This piece closes one end of a linear stage's trough-shaped base and takes the blow when the carriage overruns.

Datum: x from the centreline, y inward from the base's end face, z up from the machine bed.
- Base: 140 mm wide; two seats at z = 25 from x = ±32.5 to ±57.5, free to y = 18; M8 threads at x = ±48, y = 9. Side walls from x = ±66 to ±70, up to z = 49.
- The base's side grooves (centre z = 7.5, mouth 5.2, inside 8.4 wide, 6.3 deep) must stay open at the end for nuts.
- Two buffers on M6 × 18 studs at x = ±35, z = 62.5, seated at y = 17. Together they push outward with 5.6 kN.
- A customer's connector plate needs an opening of about 60 × 25 mm centred at z = 48, with M6 threads at x = ±35, z = 37.5 and 62.5.
- A cover clamp sits at z = 80 on four M4 screws, x = ±23 and ±61, y = 9, reaching 7 mm down.
- Only the base may touch the bed.
- 400 a year.

The overrun blow governs. It acts 37.5 mm above the seats, and the M8 screws stand 9 mm from the tipping edge: 5,600 × 37.5 / 9 / 2 = 11.7 kN per screw. For friction at 0.15 to hold the push, each also needs 5,600 / 0.15 / 2 = 18.7 kN of preload. So they are of class 12.9, which allows about 29 kN; class 8.8 would give only about 17 kN. Their heads sit in counterbores, over 28 mm of metal.

I mill the plate from 6061-T6 bar; a casting tool would not pay at 400 a year. A 3 mm flange covers the base's end and stops 0.5 mm above the bed. Behind it a 17 mm thick stem, 120 mm wide, stands on the seats between the walls. Above them it widens to 140 mm, 1.5 mm clear of their tops, with a 7 mm radius in each corner.

The 61 × 26 mm window leaves two columns. At the lower M6 holes the moment is 5,600 × 25 = 140 N·m and the stress about 45 MPa, low for this alloy. The groove profile is cut through the flange, so nuts can slide in. The M6 threads run through, so the upper pair takes the studs. But at 18 mm the studs would end only 2 mm short of the outer face, and the countersink takes 0.5 mm of that, so the connector plate's upper screws would find just 1.5 mm of thread. I therefore ask the buffers' designer to shorten the studs to 10 mm, which still gives them 1.7 diameters of thread; those screws may then reach up to 9 mm into the plate.

The part in CadQuery (millimetres):

```python
"""End plate. Here y counts inward from the flange's outer face, so each y is 3 mm more than from the base's end face."""

import cadquery as cq

WIDTH = 140
CORE_DRILL = {3: 2.5, 4: 3.3, 5: 4.2, 6: 5.0, 8: 6.8}
PITCH = {3: 0.5, 4: 0.7, 5: 0.8, 6: 1.0, 8: 1.25}
CLEAR = {3: 3.4, 4: 4.5, 5: 5.5, 6: 6.6, 8: 9}
RUN_OUT = 3  # pitches of core hole beyond a blind thread
END_T, END_FLANGE = 20, 3
BASE_H = 49
EDGE = 0.8
GROOVE_Z, GROOVE_MOUTH, GROOVE_W, GROOVE_LIP, GROOVE_DEEP = 7.5, 5.2, 8.4, 1.8, 6.3
SEAT_Z = 25
RAIL_X = 48
END_H, END_GAP = 80, 1.5
END_LIFT = 0.5  # the end plates stand clear of the bed, so that only the base's milled underside bears
STEM_W = 120
STEM_R = 7
FOOT_Y = 12
FOOT_SINK_D = 14
FOOT_SINK = 27
WINDOW_W, WINDOW_H, WINDOW_Z, WINDOW_R = 61, 26, 48, 5
PORT_X, PORT_ZS, PORT_MOUTH = 35, (37.5, 62.5), 7  # four M6 round the window; the upper two take the buffers, whose studs are still to be cut from 18 to 10
SLOT_XS = (-61, -23, 23, 61)
SLOT_Y = 12
SLOT_TAP = 9


def tap(body, plane, places, size, depth):
    body = body.copyWorkplane(plane).pushPoints(places).hole(size, depth)
    return body.copyWorkplane(plane).pushPoints(places).hole(CORE_DRILL[size], depth + RUN_OUT * PITCH[size])


def groove_outline(side):
    """The side groove, from its lower lip round to its upper lip."""
    x = WIDTH / 2
    lower = [(x, GROOVE_MOUTH), (x - GROOVE_LIP, GROOVE_MOUTH), (x - GROOVE_LIP, GROOVE_W), (x - GROOVE_DEEP, GROOVE_W)]
    return [(side * u, GROOVE_Z - w / 2) for u, w in lower] + [(side * u, GROOVE_Z + w / 2) for u, w in reversed(lower)]


def stem():
    """The thick part of an end plate, which stands between and over the base's walls."""
    shoulder_z = BASE_H + END_GAP
    return (
        cq.Workplane("XZ", origin=(0, END_T, 0))
        .moveTo(0, (END_H + shoulder_z) / 2)
        .rect(WIDTH, END_H - shoulder_z)
        .extrude(END_T - END_FLANGE)
        .moveTo(0, (END_H + SEAT_Z) / 2)
        .rect(STEM_W, END_H - SEAT_Z)
        .extrude(END_T - END_FLANGE)
        .edges("|Y")
        .edges(cq.selectors.BoxSelector((-STEM_W / 2 - 1, 0, SEAT_Z + 1), (STEM_W / 2 + 1, END_T, END_H - 1)))
        .fillet(STEM_R)
    )


front = cq.Workplane("XZ")
top = cq.Workplane("XY", origin=(0, 0, END_H))

window = (
    cq.Workplane("XZ")
    .center(0, WINDOW_Z)
    .rect(WINDOW_W, WINDOW_H)
    .extrude(-END_T)
    .edges("|Y")
    .fillet(WINDOW_R)
)

plate = (
    cq.Workplane("XY", origin=(0, 0, END_LIFT))
    .box(WIDTH, END_FLANGE, END_H - END_LIFT, centered=(True, False, False))
    .faces("<Y")
    .edges()
    .chamfer(EDGE)
    .union(stem())
    .cut(window)
)
for side in (-1, 1):
    plate = plate.cut(cq.Workplane("XZ").polyline(groove_outline(side)).close().extrude(-END_T))

plate = (
    plate.copyWorkplane(front)
    .pushPoints([(x, z) for x in (-PORT_X, PORT_X) for z in PORT_ZS])
    .cskHole(6, PORT_MOUTH, 90)
)
plate = (
    plate.copyWorkplane(top)
    .pushPoints([(-RAIL_X, FOOT_Y), (RAIL_X, FOOT_Y)])
    .cboreHole(CLEAR[8], FOOT_SINK_D, FOOT_SINK)
)
plate = tap(plate, top, [(x, SLOT_Y) for x in SLOT_XS], 4, SLOT_TAP)

result = plate
```
